A gripper's wrist turns in two small ball bearings in one bore. They must sit a fixed distance apart, or the hand will wobble.

Heights are from the shoulder at the bottom of the bore.
- The bore is 18.99 mm in diameter.
- Both bearings are 10 x 19 x 5 mm. One rests on the shoulder; the other must start at 14 mm.
- The inner rings and a spindle of about 10 mm turn inside. Only the outer rings may be touched, outside a diameter of 16 mm.
- The hand and its plate hang on the upper bearing with about 15 N. Pressing that bearing in can take 300 N.
- It is dry and closed in.
- One per gripper, 150 a year.

The gap between the bearings is 14 - 5 = 9 mm, and that length is the dimension that matters. Both faces are turned square and parallel, because a tilted face would tilt the upper bearing.

The outside is 18.9 mm. That is 0.09 mm smaller than the bore, so the ring drops in by hand and leaves the fit to the bearings. The inside is 16.5 mm, clear of everything that turns.

A wall of 1.2 mm remains, 67 mm² in section. The 300 N of pressing in gives 4.5 MPa, and the hanging load next to nothing. Aluminium 6061 is therefore strong enough, and it turns quickly from bar or tube. A step machined in the bore instead would stop the lower bearing from going in from above.

The part in build123d (millimetres):

```python
"""Wrist spacer, drawn from its own lower face, which sits 5 mm above the bore's shoulder.

WRIST_BEARINGS holds the heights of the bearings' lower faces above the machine's worktop; the shoulder is at 531.
"""

from functools import cache
from build123d import *

def at(axis, u, v, w):
    return Vector(*{"x": (w, u, v), "y": (u, w, v), "z": (u, v, w)}[axis[-1]])


def way(axis):
    return at(axis, 0, 0, -1 if axis[0] == "-" else 1)


def turned(axis, profile, centre=(0, 0), mode=Mode.ADD):
    """Revolves a profile of (diameter, place along the axis) corners."""
    sketch = Face(Wire.make_polygon([at(axis, centre[0] + d / 2, centre[1], w) for d, w in profile]))
    revolve(sketch, Axis(at(axis, *centre, 0), way(axis)), mode=mode)


def steps(*lands, bore=0):
    """A stepped profile from lands (diameter, from, to)."""
    return [(bore, lands[0][1]), *[(d, w) for d, *span in lands for w in span], (bore, lands[-1][2])]


def ring(outside, bore, width):
    turned("z", steps((outside, 0, width), bore=bore))


WRIST_BEARINGS = (531, 545)


@cache
def make_wrist_spacer():
    # Between the outer rings
    with BuildPart() as p:
        ring(18.9, 16.5, WRIST_BEARINGS[1] - WRIST_BEARINGS[0] - 5)
    return p.part


result = make_wrist_spacer()
```
